Each M6 screw that holds down a welding table's foot pulls with 7 kN through a 14 mm spring washer, and beneath it lies a phenolic shim with an 8.5 mm hole that should see no more than 20 MPa. Design the piece that goes between washer and shim. The screw stands 26 mm from the table post's axis. A nut on that post carries welding voltage and its corners reach 13.9 mm from the axis, while this piece is earthed through the screw, so leave at least 3 mm of air. The foot ends 36 mm from the axis, and foot and shim are both 36 mm wide. Spatter and damp workshop air reach it, and 400 are needed a year.

Alone, the 14 mm washer would press on 97 mm² of shim, 72 MPa. The load has to be spread, but only sideways, because the live nut is close on one side and the foot ends on the other.

A plate of 32 x 18 mm does it. Less the shim's hole and the 4 mm corners it bears on about 505 mm², so 7,000 / 505 = 14 MPa. Its near edge is 17 mm from the post's axis, 3.1 mm clear of the nut's corners, but only while it lies centred and square. The hole's 0.3 mm of play on the screw can leave 2.8 mm, too little, and turned by 30° the plate can touch the live nut. It is therefore pushed away from the nut, which gives 3.4 mm, held square while the screw is tightened, and then checked with a 3 mm gauge.

Thickness is a matter of bending. At the washer's edge 5 mm sees 135 MPa, but across the hole, with 11.4 mm of width left, an even pressure would ask about 375 MPa, more than S235 gives. The ends will therefore press less than the middle: 14 MPa is an average, and the peak on the shim is to be tested.

It is laser cut with a 6.6 mm hole, tumbled to take off burrs that would cut into the shim, and zinc plated against rust.

The part in OpenSCAD (millimetres):

```openscad
// Post clamp. The origin is on the screw's axis, at the underside; the table post's axis lies 26 mm away along y.

$fn = 96;

CLEARANCE_6 = 6.6;
POST_CLAMP = [32, 18];
POST_CLAMP_T = 5;
POST_CLAMP_R = 4;  // it spreads a screw's 7 kN over 500 mm2 of the shim, 14 MPa

module outline() {
    difference() {
        offset(r = POST_CLAMP_R)
            offset(delta = -POST_CLAMP_R)
                square(POST_CLAMP, center = true);
        circle(d = CLEARANCE_6);
    }
}

linear_extrude(POST_CLAMP_T)
    outline();
```
